- A 30 kg battery in a mobile barn machine needs something across its top that holds it down when the machine is lifted crookedly or jolted. Take 300 N upward, spread over the case.
- The case is 330 mm long and flat along its middle.
- Two M8 rods rise beside its ends, 171 mm either way from the middle, with a lock nut on each.
- The two terminals stand 55 mm off the centre line, 125 mm either way from the middle. With their rubber boots they are 24 mm across, and must stay well clear of metal.
- Steel side walls stand 190 mm either way from the middle.
- It comes off whenever the battery is changed. The air holds ammonia.
- Two per machine, 600 a year.

A flat bar does this job, so it stays flat: 30 by 370 by 5 mm in S235, laser-cut with its two 9 mm holes, zinc-plated and sleeved.

The load sets the section. With 300 N spread over the 330 mm case, between rods 342 mm apart, the middle sees 300 × (342 / 4 − 330 / 8) = 13,275 N mm, or 13.3 N m. A section of 30 by 5 mm has a modulus of 125 mm³, so the stress is 106 MPa, under half of the steel's yield.

The terminals limit the width. With its sleeve, half the bar is 16 mm and the nearest boot begins at 43 mm, which leaves 27 mm. The length leaves 5 mm to each side wall and 9.5 mm of steel beyond each hole. The ends have 5 mm corners to spare the hands.

The bar is handled over live terminals. They stand 250 mm apart, and 370 mm of bare steel could short them while their boots are off. So a heat-shrink sleeve of polyolefin, 1 mm thick, covers the bar from end to end. It goes on after plating, over deburred edges that don't cut it, and is trimmed flush with the ends. On top it is cut away 20 mm wide round each hole, so that the nuts bear on steel; underneath, only the hole is opened. That leaves 342 - 20 = 322 mm covered between the nuts. The terminals measure 250 + 24 = 274 mm over their boots, so bare steel can't touch both at once.

The part in CadQuery (millimetres):

```python
"""Battery strap."""

import cadquery as cq

TIE_Y = 171
STRAP = (30, 370, 5)  # the steel, without its insulating sleeve 1 thick

CLEAR = {3: 3.4, 4: 4.5, 5: 5.5, 6: 6.6, 8: 9, 10: 11}
TIE_HOLES = [(0, s * TIE_Y) for s in (-1, 1)]

result = (
    cq.Workplane("XY")
    .box(*STRAP, centered=(True, True, False))
    .edges("|Z")
    .fillet(5)
    .faces(">Z")
    .workplane(origin=(0, 0, STRAP[2]))
    .pushPoints(TIE_HOLES)
    .hole(CLEAR[8])
)
```
